The hot gas of a miner's lamp leaves through nine windows near the top of its bonnet. They need a roof against dripping water and falling dust, and the roof also backs the bonnet where the lamp hangs.

Zero is the middle of the bonnet's top, a shallow dome of 199 mm radius and 0.8 mm sheet. The bonnet's side is about 32 mm from the axis there. The windows run from 6.3 to 20.8 mm below zero and must stay open.

A swivelling eye passes through the centre. Its shank is 6.3 mm thick and leaves 2.5 mm between its boss and a washer under the bonnet, for both sheets and some play. The bonnet has three 2.7 mm holes, 20.8 mm from the axis. The pull is 100 N, and the steel hook drops on the roof whenever the lamp is put down.

Stay within 92 mm across. 3,000 a year.

A plain domed disc does this with one press tool and a piercing. It is DC01 steel, 1.2 mm thick, blackened.

The outside is domed to a 200 mm radius, so the underside lies flat on the bonnet's 199 mm dome and the two sheets back each other under the eye's pull. Three rivets in 2.7 mm holes, square to the dome, hold them together.

At 85.6 mm across it overhangs the bonnet's side by more than 10 mm. The underside of the rim is 4.7 mm below zero, so it ends 1.6 mm above the windows and does not choke them.

The centre hole is 6.8 mm, 0.25 mm clear of the shank all round. With 1.2 mm here and 0.8 mm of bonnet, the eye keeps 0.5 mm of end play and turns freely.

The part in CadQuery (millimetres):

```python
"""Crown. Zero is the middle of its outside, 1.2 mm above the bonnet's top."""

import cadquery as cq

RIVET_HOLE_D = 2.7
CROWN_R = 42.8
CROWN_T = 1.2
DOME_R = 200
CROWN_RIVETS, CROWN_RIVET_LEAN = 3, 6
SHANK_D = 6.3
SWIVEL_D = SHANK_D + 0.5


def on_dome(top):
    """Places of the crown rivets, square to the dome."""
    return [
        cq.Location((0, 0, top - DOME_R))
        * cq.Location((0, 0, 0), (0, 0, 1), 360 / CROWN_RIVETS * i)
        * cq.Location((0, 0, 0), (0, 1, 0), -CROWN_RIVET_LEAN)
        * cq.Location((0, 0, DOME_R))
        for i in range(CROWN_RIVETS)
    ]


dome = cq.Workplane("XY", origin=(0, 0, -DOME_R))

crown = (
    dome.circle(CROWN_R)
    .circle(SWIVEL_D / 2)
    .extrude(DOME_R)
    .intersect(dome.sphere(DOME_R))
    .cut(dome.sphere(DOME_R - CROWN_T))
)

for place in on_dome(0):
    rivet_hole = cq.Workplane(cq.Plane(place)).circle(RIVET_HOLE_D / 2).extrude(2 * CROWN_T, both=True)
    crown = crown.cut(rivet_hole)

result = crown
```
